In a rack-mounted power supply, the tray with the control electronics rests on four posts above the power parts. A clear shield stands on spacers above the tray. Design the post.

- Datum: the post's axis, at the top of the case floor.
- An M4 screw comes up through the floor and reaches 7 mm above it.
- The tray is 2 mm sheet with a 5.5 mm hole on the axis. Its underside lies 115 mm above the floor. It is lowered over all four posts at once.
- A 45 mm spacer with a female M5 thread then clamps the tray and carries the shield.
- The tray gets its earth through the posts.
- Transport knocks of 3 g push each post sideways with 6 N at the tray's underside, and with 7 N from the shield, 49 mm higher.
- A heat sink 50 mm high stands 8 mm from the axis.
- Clean, dry air.
- Four per supply, 1,200 a year.

Hexagon bar of 6061-T6, turned at one end and tapped at the other, makes this post in a few cuts and conducts the tray's earth to the floor.

The hexagon is 10 mm across flats and 115 mm long. Its end face is the tray's seat. The corners reach 5.8 mm from the axis, which leaves 2.2 mm to the heat sink at any angle, and above the sink a spanner can hold the flats. The M4 thread in the foot is 10 mm deep for a screw that enters by 7 mm.

On top stands a 14 mm M5 stub with a chamfered tip, which leads the tray's hole on. Its first 2 mm are a relief of 3.8 mm diameter. That length lies inside the tray's thickness, so the spacer can screw right down onto the sheet.

The relief is the weakest section. If it took the shield's load alone, it would see 7 × 49 / 5.4 = 64 MPa, against a yield of about 276 MPa.

The part in FreeCAD (millimetres):

```python
"""Guide post. An M5 stub stands on z = 0, and the far end is tapped M4."""

import math

import FreeCAD as App
import Part
from FreeCAD import Vector

PITCH = {3: 0.5, 4: 0.7, 5: 0.8, 25: 1.5}
THREAD_L = 10
CHIP_ROOM = 2
POST_L = 115
POST_AF = 10
STUB_L = 14
RELIEF_D = 3.8
RELIEF_W = 2


def blind_thread(d):
    """The room of a tapped hole under z = 0, with its chip room and drill point."""
    core, floor = (d - PITCH[d]) / 2, -THREAD_L - CHIP_ROOM
    thread = Part.makeCylinder(d / 2, THREAD_L, Vector(0, 0, -THREAD_L))
    chip_room = Part.makeCylinder(core, CHIP_ROOM, Vector(0, 0, floor))
    point = Part.makeCone(0, core, 0.6 * core, Vector(0, 0, floor - 0.6 * core))
    return thread.multiFuse([chip_room, point]).removeSplitter()


corner_r = POST_AF / 2 / math.cos(math.radians(30))
corners = [
    Vector(corner_r * math.cos(math.radians(60 * i)), corner_r * math.sin(math.radians(60 * i)), -POST_L)
    for i in range(6)
]
hexagon = Part.Face(Part.makePolygon(corners + corners[:1]))
post = hexagon.extrude(Vector(0, 0, POST_L))

relief = Part.makeCylinder(RELIEF_D / 2, RELIEF_W)
stub = Part.makeCylinder(2.5, STUB_L - 0.6 - RELIEF_W, Vector(0, 0, RELIEF_W))
tip = Part.makeCone(2.5, 1.9, 0.6, Vector(0, 0, STUB_L - 0.6))
post = post.multiFuse([relief, stub, tip]).removeSplitter()

hole = blind_thread(4)
hole.Placement = App.Placement(Vector(0, 0, -POST_L), App.Rotation(Vector(1, 0, 0), 180))
post = post.cut(hole)

result = post
Part.show(result)
```
